A robot vacuum finds its charging stand by infrared light, through an opening in its back. Design what closes that opening.

- Wall: round, radius 120.9 mm at the opening's middle, 2 mm thick, leaning inward by 2° toward the top.
- Opening: 76 × 11 mm with fully round ends, cut straight from the rear.
- Behind it sits an infrared transceiver, 10 × 6 × 7 mm, which needs something to be fixed to.
- Infrared must pass both ways; the electronics should not be seen from outside.
- It meets dust, damp cloths and knocks against furniture, and must not fall out or be pushed in.
- Quantity: 30,000 a year.

Polycarbonate takes knocks, and in a dark grade that passes infrared it hides what lies behind.

The pane fills the opening with 0.1 mm to spare all round. Its outside follows the wall's curve and lean but lies 0.3 mm deeper, so furniture rubs the wall first.

Behind the wall a rim, 80 × 15 mm and 1.2 mm thick, overlaps the opening by 2 mm. It takes the glue, out of sight, and the pane can't fall out. Against a push from outside only the glue holds, on about 340 mm²; that is to be tested. The rim is also where the mould's gate goes, so its mark stays hidden.

Front and back follow the same curve, which keeps the middle an even 2.9 mm thick and the beam undistorted. The transceiver is glued to the back.

The part in FreeCAD (millimetres):

```python
"""Rear window. z is the round wall's axis, counted from the floor; the opening's middle lies at z = 59, and the vacuum's rear is toward +y."""

import FreeCAD as App
import Part
from FreeCAD import Vector

WALL = 2

LID_TOP = 76
SKIRT_FOOT = 13.5
SKIRT_R = 122.5
SKIRT_LEAN = 2.2
REAR_WINDOW, REAR_WINDOW_Z = (76, 11), 59


def skirt_radius(z):
    return SKIRT_R - SKIRT_LEAN * (z - SKIRT_FOOT) / (LID_TOP - SKIRT_FOOT)


def drum(radius_at, inset, span=(0, 230)):
    """The solid inside a leaning wall."""
    return Part.makeCone(radius_at(span[0]) - inset, radius_at(span[1]) - inset,
                         span[1] - span[0], Vector(0, 0, span[0]))


size = REAR_WINDOW
radius_at = skirt_radius
sunk = 0.3
wall = WALL
lap = 1.2


def outline(grow, start=60, end=220):
    """The round-ended opening, widened by grow and extruded toward the rear."""
    half = (size[0] + grow) / 2
    radius = (size[1] + grow) / 2
    flat = half - radius
    low, middle, high = REAR_WINDOW_Z - radius, REAR_WINDOW_Z, REAR_WINDOW_Z + radius
    edges = [
        Part.LineSegment(Vector(-flat, start, low), Vector(flat, start, low)).toShape(),
        Part.Arc(Vector(flat, start, low), Vector(half, start, middle), Vector(flat, start, high)).toShape(),
        Part.LineSegment(Vector(flat, start, high), Vector(-flat, start, high)).toShape(),
        Part.Arc(Vector(-flat, start, high), Vector(-half, start, middle), Vector(-flat, start, low)).toShape(),
    ]
    return Part.Face(Part.Wire(edges)).extrude(Vector(0, end - start, 0))


pane = outline(-0.2).common(drum(radius_at, sunk))
pane = pane.fuse(outline(4).common(drum(radius_at, wall)))
pane = pane.cut(drum(radius_at, wall + lap)).removeSplitter()

result = pane
Part.show(result)
```
